- Holds the window on a liquid-filled gauge and keeps its rubber seal squeezed for life. It need not come off again.
- Datum: front face of the case's rim flange.
- Flange: 54.0 mm across, 0.5 mm thick. Behind it the case is 49 mm across, with a 1 mm fillet under the flange.
- Seal: rubber ring, 54 mm across, 1.6 mm thick under the window when free, to be held at 1.3 mm. Its outer rim, 2.5 mm high when free, surrounds the window and centres it.
- Window: 52.4 mm across, 2.5 mm thick, its front edge chamfered 1 mm. It lies on the seal.
- Scale: 37.6 mm across, 3.3 mm behind the datum; all of it should be visible from 20° off the axis.
- Handled and wiped often, in resin vapour.
- 20,000 needed per year.

A permanent joint allows a thin crimped ring, with no thread or screws. It is blanked and drawn from 0.4 mm stainless 304 as a cup with a straight skirt; the skirt is folded behind the case flange once the window is in.

The finished ring is 55 mm across, leaving 0.1 mm round the flange. Between its front and its folded lip is 4.3 mm: 0.5 for the flange, 1.3 for the squeezed seal and 2.5 for the window. That holds the rubber at 19% squeeze.

The lip closes to 51.4 mm, so it hooks 1.3 mm behind the flange and still clears the fillet. The front opening is 44.5 mm, which covers the window's edge by about 4 mm. The scale lies 7.5 mm behind the bezel's front, so it stays visible to about 25°.

The front corner has a 2.5 mm outside radius, which draws easily and is smooth to wipe. The window's chamfer clears it inside.

The part in FreeCAD (millimetres):

```python
"""Bezel. Its front faces +z; the datum, the front face of the case's flange, is at z = CASE_RIM."""

import FreeCAD as App
import Part
from FreeCAD import Vector

CASE_T = 0.5
CASE_RIM = 14.8
BEZEL_D, BEZEL_T, BEZEL_BORE, BEZEL_TOP, BEZEL_CORNER, BEZEL_LIP = 55, 0.4, 44.5, 19, 2.5, 51.4

BEZEL_BACK = CASE_RIM - CASE_T - BEZEL_T


def bezel_form(inset, low):
    top = BEZEL_TOP - inset
    form = Part.makeCylinder(BEZEL_D / 2 - inset, top - low, Vector(0, 0, low))
    rim = [e for e in form.Edges if e.CenterOfMass.z > top - 0.01]
    return form.makeFillet(BEZEL_CORNER - inset, rim)


outer, inner = bezel_form(0, BEZEL_BACK), bezel_form(BEZEL_T, BEZEL_BACK + BEZEL_T)
back_edge = [e for e in outer.Edges if e.CenterOfMass.z < BEZEL_BACK + 0.01]
bezel = outer.makeFillet(BEZEL_T, back_edge)
bezel = bezel.cut(inner)
bezel = bezel.cut(Part.makeCylinder(BEZEL_LIP / 2, CASE_RIM))
bezel = bezel.cut(Part.makeCylinder(BEZEL_BORE / 2, BEZEL_TOP))

result = bezel
Part.show(result)
```
